- Holds two parallel shafts in a robot's wrist, and separates an oil room from dry belts.
- Datum: the plane of the bevel gears' apexes, z = 0, z outward. Shafts at x = -235 and -167, y = 0.
- Each shaft: inner bearing 47 × 14 from z = 43; outer bearing 52 × 22.2, ending at z = 128 (x = -235) and z = 100 (x = -167); a 47 mm seal between them.
- Gears turn below z = 33, with 32 mm hubs up to z = 42.
- Housing: slot with round ends, R35 about both shaft axes; face at z = 99; M6 threads at x = -217 and -185, y = ±45.
- Pulley at x = -167: 67.1 across, from z = 106.5. Pulley at x = -235: the same, from z = 134.5.
- Belt pull: 920 N on each shaft, at z = 119 and 147. Gear force: about 1,000 N at peak.
- 1,500 yearly.

The two shafts must stay parallel, so one block holds both. It is milled from 6061 aluminium, which is light at the end of an arm and strong enough for belt pulls of 920 N. All bores step down from 52 to 47 to 41 mm, so they can be cut from one side.

The body fills the housing's slot with 0.04 mm of play all round. An O-ring groove, 4 mm wide at z = 84, closes off the oil. Behind the groove 6.7 mm of wall is left to the larger bore.

The belts run in two planes, so one shaft is longer. Its outer bearing sits in a round tower, 66 mm across, up to z = 133. That clears the pulley above by 1.5 mm and the one beside it by 1.4 mm, with a 7 mm wall round the bearing. Circlip grooves hold both outer bearings. Two ears, 6 mm thick, take the four M6 screws.

CAD program (CadQuery, mm):

```python
"""Bearing carrier."""

import cadquery as cq

LEAD = 0.8  # lead-in chamfer of seats
THROUGH = 0.5  # past the far face of an open bore
PLAY = 0.04
CLEAR = {3: 3.4, 4: 4.5, 5: 5.5, 6: 6.6, 8: 9, 10: 11, 12: 13.5, 16: 17.5}
GLAND_WIDTH = 4
GLAND_DEPTH = 2.3

RUN_OUT = 8
B_TOE_OUTER = 47  # cylindrical roller bearing NJ204 E
B_CROSS_OUTER, B_CROSS_WIDTH = 52, 22.2  # double-row angular contact ball bearing 3304-2RS
CLIPS = {47: (49.5, 1.75), 52: (55, 2), 62: (65, 2), 72: (75, 2.5)}  # DIN 472: groove diameter and thickness by bore
SHIM = 1
BEVEL_BACK = 42
PULLEY_WIDTH = 22

CROSS_X = (-235, -167)
CHEEK_FLOOR = -99
CARRIER_R, CARRIER_FLANGE, CARRIER_NOSE, CARRIER_MID = 35, 6, BEVEL_BACK - 1, sum(CROSS_X) / 2
CARRIER_SCREWS = [(x, y) for x in (-16, 16) for y in (-45, 45)]  # from the carrier's middle
SIDE_BELTS = (147, 119)
GEAR_SEAT = BEVEL_BACK + SHIM  # from a mitre gear's apex to what its shim bears on
CROSS_CLIPS = [z - PULLEY_WIDTH / 2 - RUN_OUT for z in SIDE_BELTS]  # the outer bearings' outer faces
CARRIER_TOP, TOWER_TOP, TOWER_D = CARRIER_FLANGE - CHEEK_FLOOR, CROSS_CLIPS[0] + 5, 66
CARRIER_SEAL = 84  # an O-ring round the carrier's body shuts the oil room off from the belts


def level(z, x=CARRIER_MID):
    """A workplane at a height, centred on x."""
    return cq.Workplane("XY", origin=(x, 0, z))


def oblong(z, r, height):
    """A round-ended block about both bevel shafts."""
    return level(z).slot2D(CROSS_X[1] - CROSS_X[0] + 2 * r, 2 * r).extrude(height)


def bevel_bore(x, clip, top):
    """The stepped bore of a bevel shaft, with its circlip's groove."""
    step = clip - B_CROSS_WIDTH - 0.5
    toe, cross = B_TOE_OUTER / 2, B_CROSS_OUTER / 2
    groove, width = CLIPS[B_CROSS_OUTER][0] / 2, CLIPS[B_CROSS_OUTER][1] + 0.1
    return (
        cq.Workplane("XZ")
        .polyline([
            (0, CARRIER_NOSE - THROUGH),
            (41 / 2, CARRIER_NOSE - THROUGH),
            (41 / 2, GEAR_SEAT),
            (toe, GEAR_SEAT),
            (toe, step - LEAD),
            (toe + LEAD, step),
            (cross, step),
            (cross, clip),
            (groove, clip),
            (groove, clip + width),
            (cross, clip + width),
            (cross, top - LEAD),
            (cross + LEAD, top),
            (0, top),
        ])
        .close()
        .revolve(360, (0, 0), (0, 1))
        .translate((x, 0, 0))
    )


def make_bearing_carrier():
    # flange with its two screw ears
    ears = level(-CHEEK_FLOOR).rect(52, 108).extrude(CARRIER_FLANGE).edges("|Z").fillet(9)
    flange = (
        oblong(-CHEEK_FLOOR, CARRIER_R - PLAY, CARRIER_FLANGE)
        .union(ears)
        .edges("|Z")
        .edges(cq.selectors.BoxSelector(
            (CARRIER_MID - 30, -40, -CHEEK_FLOOR - 1), (CARRIER_MID + 30, 40, CARRIER_TOP + 1)))
        .fillet(6.5)
    )

    # body and tower
    body = oblong(CARRIER_NOSE, CARRIER_R - PLAY, CARRIER_TOP - CARRIER_NOSE)
    tower = level(CARRIER_TOP, CROSS_X[0]).circle(TOWER_D / 2).extrude(TOWER_TOP - CARRIER_TOP)
    carrier = body.union(flange).union(tower)

    # bearing bores
    for x, clip, top in zip(CROSS_X, CROSS_CLIPS, (TOWER_TOP, CARRIER_TOP)):
        carrier = carrier.cut(bevel_bore(x, clip, top))

    # screw holes
    screws = level(-CHEEK_FLOOR).pushPoints(CARRIER_SCREWS).circle(CLEAR[6] / 2).extrude(CARRIER_FLANGE)
    carrier = carrier.cut(screws)

    # O-ring groove
    gland_z = CARRIER_SEAL - GLAND_WIDTH / 2
    gland = oblong(gland_z, CARRIER_R + GLAND_DEPTH, GLAND_WIDTH).cut(
        oblong(gland_z, CARRIER_R - GLAND_DEPTH, GLAND_WIDTH))
    return carrier.cut(gland)


result = make_bearing_carrier()
```
